We need the buffer tank for a DNA gel unit, 5,000 a year. Coordinates in mm from its centre: x towards the power supply, z from the bench.

- Gel tray: 130×120 (x by y), floor 2.5 thick, lowered in by hand. Ears centred 6.5 off mid-length on both 120 sides, 22 long, rise 42.5 above its underside; one must be pinchable.
- Gel: up to 5 thick, 2 of buffer over it.
- Two electrode holders, each displacing 36 mL: 147 along x, 23.5 high, reaching 7.5 inward and 12 outward of y ±70. M4 studs at y ±70, z 20 clamp them to the supply-side wall from inside, and 15 mm shrouds outside, seated upright at x 79. O-rings in the holders seal the stud holes against the wall.
- Lid: inside 158.6×173.6, R10.8, resting at z 68.

A normal fill is 250 mL at most; a 500 mL bottle must stay 10 below the rim. Users watch the dye, and wash the tank with mild detergent.

Little buffer over the gel but depth at the electrodes calls for a stepped floor: a platform at z 24 between two wells. A pier beside it narrows the channel to about 131 mm, just wider than the tray. A normal fill then takes about 200 mL, and 500 mL stands some 20 mm below the rim.

It is one clear PC moulding with 2.5 mm walls and 0.5 degrees of draft. Platform and pier are hollow from below, so the walls stay nearly even: they are 3 mm below the step, and grow to 3.6 mm behind the pier, where the drafts inside and outside run against each other.

Four stops hold the tray endways with 0.4 mm at each end; their tops, at z 35, mark the normal level. The wall's step slopes 15 degrees, so the tray slides past it. A 50 mm bay in the pier gives fingers room at one ear.

The 4.2 mm stud holes pass through 12 mm pads that are upright although the wall leans. Rests 1 mm high let rinse water run under the holders.

CAD program (FreeCAD, mm):

```python
"""Tank. One moulding: two wells; platform and pier are hollow from below.

It is built about its own centre; TANK_X, TRAY_X and PAD_X count from the power supply's face.
"""

import FreeCAD as App
import Part
from FreeCAD import Vector
from math import radians, tan

DRAFT, WALL = 0.5, 2.5
LEAN = tan(radians(DRAFT))
TOP = 68  # tank rim
SIDES = (1, -1)  # rear (black, minus) and front (red, plus)
TANK_X, TANK_W, TANK_L, TANK_R = -82, 158, 173, 10.5
STEP_Z, STEP, STEP_ANGLE = 28, 0.5, 15  # sloped, so that the tray slides past it
PLATFORM_Z, PLATFORM_L = 24, 122
PIER_X = 55.5  # the pier narrows the channel to the tray's width
BAY_L, BAY_Z = 50, 50  # finger bay in the pier, above the level of 500 mL
STOP_W, STOP_T, STOP_LEAD, TRAY_PLAY, FILL_Z = 5, 2.1, 1, 0.2, 35  # the tray's end stops; their tops mark the working level
REST_W, REST_L, REST_H, REST_X, REST_Y = 14, 18, 1, (0, -62), 72.2  # the holders lie on these, so that rinse water passes under them
DIMPLE_D, DIMPLE = 10, 0.8  # sinks the gate's scar
PLUG_Y, PLUG_Z, PLUG_HOLE = 70, 20, 4.2
PAD_X, PAD_D = -3, 12  # flat seat of the shroud
GEL_W = 125
GEL_L = 120
TRAY_X = -92
X_AXIS, Z_AXIS = Vector(1, 0, 0), Vector(0, 0, 1)


def outline(width, length, radius, inset, center):
    """Wire of a rectangle with rounded corners, moved in by inset."""
    arcs = []
    for n, (i, j) in enumerate(((1, 1), (-1, 1), (-1, -1), (1, -1))):
        middle = center + Vector(i * (width / 2 - radius), j * (length / 2 - radius), 0)
        arcs.append(Part.makeCircle(radius - inset, middle, Z_AXIS, 90 * n, 90 * n + 90))
    edges = []
    for n, arc in enumerate(arcs):
        edges += [Part.makeLine(arcs[n - 1].Vertexes[-1].Point, arc.Vertexes[0].Point), arc]
    return Part.Wire(edges)


def drafted(width, length, radius, z, height, taper=DRAFT, x=0):
    """Block from a rectangle at z, up or down by height; its sides lean in by taper."""
    inset = abs(height) * tan(radians(taper))
    if radius:
        start = outline(width, length, radius, 0, Vector(x, 0, z))
        end = outline(width, length, radius, inset, Vector(x, 0, z + height))
        return Part.makeLoft([start, end], True, True)
    # a wedge narrows along y, so it is turned upright
    half_w, half_l = width / 2, length / 2
    block = Part.makeWedge(
        -half_w, 0, -half_l, inset - half_l, inset - half_w,
        half_w, abs(height), half_l, half_l - inset, half_w - inset,
    )
    block = block.rotated(Vector(0, 0, 0), X_AXIS, 90 if height > 0 else -90)
    return block.translated(Vector(x, 0, z))


def pier(inset, width):
    """The pier with its finger bay or, inset by a wall, its hollow."""
    radius = 1.5 if inset else 0
    block = drafted(width, PLATFORM_L - 2 * inset, radius, 0, TOP - inset, x=PIER_X + inset + width / 2)
    bay = drafted(2 * TANK_W, BAY_L + 2 * inset, 0, TOP, BAY_Z - inset - TOP, 3)
    return block.cut(bay)


foot_w = TANK_W - 2 * TOP * LEAN
step_in = WALL + STEP + (TOP - STEP_Z) * LEAN
stop_x = (GEL_W + STOP_W) / 2

# end stop, with a steep lead-in on the tray's side
stop = drafted(STOP_W, STOP_T, 0, 0, FILL_Z).translated(Vector(0, STOP_T / 2, 0))
lead_z = FILL_Z - 4 * STOP_LEAD
lead = Part.Face(Part.makePolygon([
    Vector(-STOP_W, FILL_Z * LEAN + STOP_LEAD, FILL_Z),
    Vector(-STOP_W, lead_z * LEAN, lead_z),
    Vector(-STOP_W, -STOP_LEAD, lead_z),
    Vector(-STOP_W, -STOP_LEAD, FILL_Z),
    Vector(-STOP_W, FILL_Z * LEAN + STOP_LEAD, FILL_Z),
]))
stop = stop.cut(lead.extrude(Vector(2 * STOP_W, 0, 0)))

# room inside the tank
waist = (TANK_W - 2 * step_in, TANK_L - 2 * step_in, TANK_R - step_in, STEP_Z)
room = drafted(*waist, WALL - STEP_Z).fuse(drafted(*waist, TOP - STEP_Z, -STEP_ANGLE))
room = room.common(drafted(TANK_W - 2 * WALL, TANK_L - 2 * WALL, TANK_R - WALL, TOP, -TOP))
room = room.cut(drafted(TANK_W + 10, PLATFORM_L, 0, 0, PLATFORM_Z))
room = room.cut(pier(0, TANK_W)).removeSplitter()
room = room.makeFillet(0.8, [e for e in room.Edges if e.CenterOfMass.z < WALL + 0.01])

tank = drafted(TANK_W, TANK_L, TANK_R, TOP, -TOP)
tank = tank.makeFillet(1, [e for e in tank.Edges if e.CenterOfMass.z < 0.01])
tank = tank.cut(room)

stops = []
for angle in (0, 180):
    for s in SIDES:
        placed = stop.translated(Vector(s * stop_x, GEL_L / 2 + TRAY_PLAY, 0))
        placed = placed.rotated(Vector(0, 0, 0), Z_AXIS, angle)
        stops.append(placed.translated(Vector(TRAY_X - TANK_X, 0, 0)))
tank = tank.fuse(stops).removeSplitter()
rests = [
    Part.makeBox(REST_W, REST_L, REST_H, Vector(x - REST_W / 2, s * REST_Y - REST_L / 2, WALL))
    for x in REST_X for s in SIDES
]
tank = tank.fuse(rests).removeSplitter()

tank = tank.cut(drafted(foot_w - 2 * WALL, PLATFORM_L - 2 * WALL, 1.5, 0, PLATFORM_Z - WALL))
tank = tank.cut(pier(WALL, foot_w / 2 - PIER_X - 2 * WALL))
tank = tank.cut(Part.makeCylinder(DIMPLE_D / 2, DIMPLE, Vector(0, PLUG_Y, 0)))

seat_x = PAD_X - TANK_X
pads = [Part.makeCylinder(PAD_D / 2, 1, Vector(seat_x - 1, s * PLUG_Y, PLUG_Z), X_AXIS) for s in SIDES]
holes = [
    Part.makeCylinder(PLUG_HOLE / 2, 4 * WALL, Vector(seat_x - 2 * WALL, s * PLUG_Y, PLUG_Z), X_AXIS)
    for s in SIDES
]
tank = tank.fuse(pads).cut(holes).removeSplitter()

result = tank
Part.show(result)
```
